A carousel turns on a fixed upright axle, and this part holds that axle below a 6 mm steel plate with a 50 mm bore and four No. 10-32 threads on a 33 mm radius, at 45° to the tower's sides. Measured down from the plate's underside, the axle's 19 mm collar rests at 22 mm, its 15.9 mm shank goes 19.8 mm deeper and is drawn down by a 1/4 in bolt with a 19 mm washer, and a 42 mm hub sleeve turns round it down to 20 mm. The axle brings a bending moment of 51 N m, rinse water runs in from above, the tower leaves 84 mm square inside, and one part a year is wanted.

The axle has to stand square to the plate, so its seat, the locating spigot and the flange face are turned in one chucking, from aluminium bar. A 20 mm thick floor grips the axle's shank over its whole length with a 0.03 mm press fit, and carries the collar on top and the bolt's washer below.

The 45 mm bore leaves the turning sleeve 1.5 mm all round, and the floor lies 2 mm below its end. Outside, the body is 56 mm across, so that the heads of the four screws pass beside it under the 76 mm flange. That flange fits the 84 mm tower.

The spigot is 0.05 mm smaller than the plate's bore and 3 mm high. A 5.2 mm hole through the floor, 16 mm off centre, drains the water.

The part in CadQuery (millimetres):

```python
"""Axle well. It hangs under the steel plate inside the tower. The axle is pressed into its floor. z = 0 is the floor's underside, and the plate's underside lies at z = 42"""

import math
import cadquery as cq

NO10_CLEAR = 5.2
LEAD_IN = 0.5  # chamfer of turned ends and seats
BASE_TOP = 25
TOWER_H = 295
CAM_Z = BASE_TOP + TOWER_H
LOWER_BEARING_BORE = 15.875
WELL_D, WELL_BORE, WELL_FLOOR_Z, WELL_FLOOR_T = 56, 45, 298, 20
WELL_FLANGE, WELL_SPIGOT, WELL_BOLT_R, WELL_DRAIN = (76, 7), (50, 3), 33, (16, 0)
PILOT_PLAY = 0.05
WELL_Z = WELL_FLOOR_Z - WELL_FLOOR_T


def polar(radius, angle):
    return radius * math.cos(math.radians(angle)), radius * math.sin(math.radians(angle))


def corners(x, y):
    return [(x, y), (-x, y), (-x, -y), (x, -y)]


WELL_HOLES = corners(*polar(WELL_BOLT_R, 45))

seat, spigot, flange = LOWER_BEARING_BORE / 2, (WELL_SPIGOT[0] - PILOT_PLAY) / 2, WELL_FLANGE[0] / 2
face = CAM_Z - WELL_Z
back, top = face - WELL_FLANGE[1], face + WELL_SPIGOT[1]
section = [(seat, 0), (WELL_D / 2, 0), (WELL_D / 2, back), (flange, back), (flange, face), (spigot, face), (spigot, top),
           (WELL_BORE / 2, top), (WELL_BORE / 2, WELL_FLOOR_T), (seat, WELL_FLOOR_T)]
edges = ((WELL_D / 2, 0), (flange, back), (flange, face), (spigot, top), (WELL_BORE / 2, top), (seat, WELL_FLOOR_T))
well = (
    cq.Workplane("XZ")
    .polyline(section)
    .close()
    .revolve(360, (0, 0), (0, 1))
    .edges("%CIRCLE")
    .filter(lambda e: any(math.dist((e.radius(), e.Center().z), at) < 0.01 for at in edges))
    .chamfer(LEAD_IN)
)
holes = cq.Workplane("XY").pushPoints([*WELL_HOLES, WELL_DRAIN]).circle(NO10_CLEAR / 2).extrude(top)

result = well.cut(holes)
```
